A small vibratory feeder stands on a drum, and this plate closes the drum's top. The drum is 240 mm outside with a 4 mm wall.

Three M10 screws pass down inside the drum into the table and clamp plate and drum together. They lie on an 85 mm radius at 0°, 120° and 240°. Three rubber mounts, 30 mm across, carry the feeder on the same radius at 60°, 180° and 300°. Each has an M6 stud 15 mm long pointing down. A cable passes through the centre in a rubber sleeve that needs an 18 mm hole.

The feeder weighs about 30 kg and shakes at 60 Hz. The plate must stay flat when the screws are tight. Its rim is within reach of hands. Make one a year.

The clamping screws pull 31 mm inside the drum's wall, so a thin plate would dish when they are tightened and tilt the mounts. I use 20 mm of S235. That also gives the 15 mm mount studs thread over their whole length, without nuts inside the closed drum.

The plate is a plain disc, 290 mm across, cut from plate and then drilled. It reaches 25 mm past the drum all round. Three 11 mm clearance holes take the clamping screws and three M6 threads the mounts. They alternate every 60°, which keeps the most metal between them. The 18 mm centre hole takes the cable's sleeve.

Both rim edges are broken by 0.3 mm. Mild steel is enough, as 30 kg hardly loads it, and its 10 kg helps to keep the feeder's stand quiet.

The part in OpenSCAD (millimetres):

```openscad
// Small riser plate.

$fn = 240;

CLEAR_M10 = 11;
EDGE_BREAK = 0.3;  // on the long cut edges that a hand meets; other cut and sawn edges are dressed by hand and drawn sharp
GROMMET_T = 2;
LEAD_WAY = 14;
PACKS = 3;
RISER_T = 20;
riser_d = 290;
mount_r = 85;
mount_m = 6;
eps = 0.01;

// A disc with both its edges broken.
module disc(d, h, edge) {
    rotate_extrude()
        polygon([
            [0, 0], [d / 2 - edge, 0], [d / 2, edge],
            [d / 2, h - edge], [d / 2 - edge, h], [0, h]
        ]);
}

module hole(d) {
    translate([0, 0, -eps])
        cylinder(d = d, h = RISER_T + 2 * eps);
}

module circle_of_holes(count, radius, d, start = 0) {
    for (k = [0 : count - 1])
        rotate([0, 0, start + k * 360 / count])
            translate([radius, 0, 0])
                hole(d);
}

difference() {
    disc(riser_d, RISER_T, EDGE_BREAK);
    hole(LEAD_WAY + 2 * GROMMET_T);
    circle_of_holes(PACKS, mount_r, CLEAR_M10);
    circle_of_holes(PACKS, mount_r, mount_m, 60);
}
```
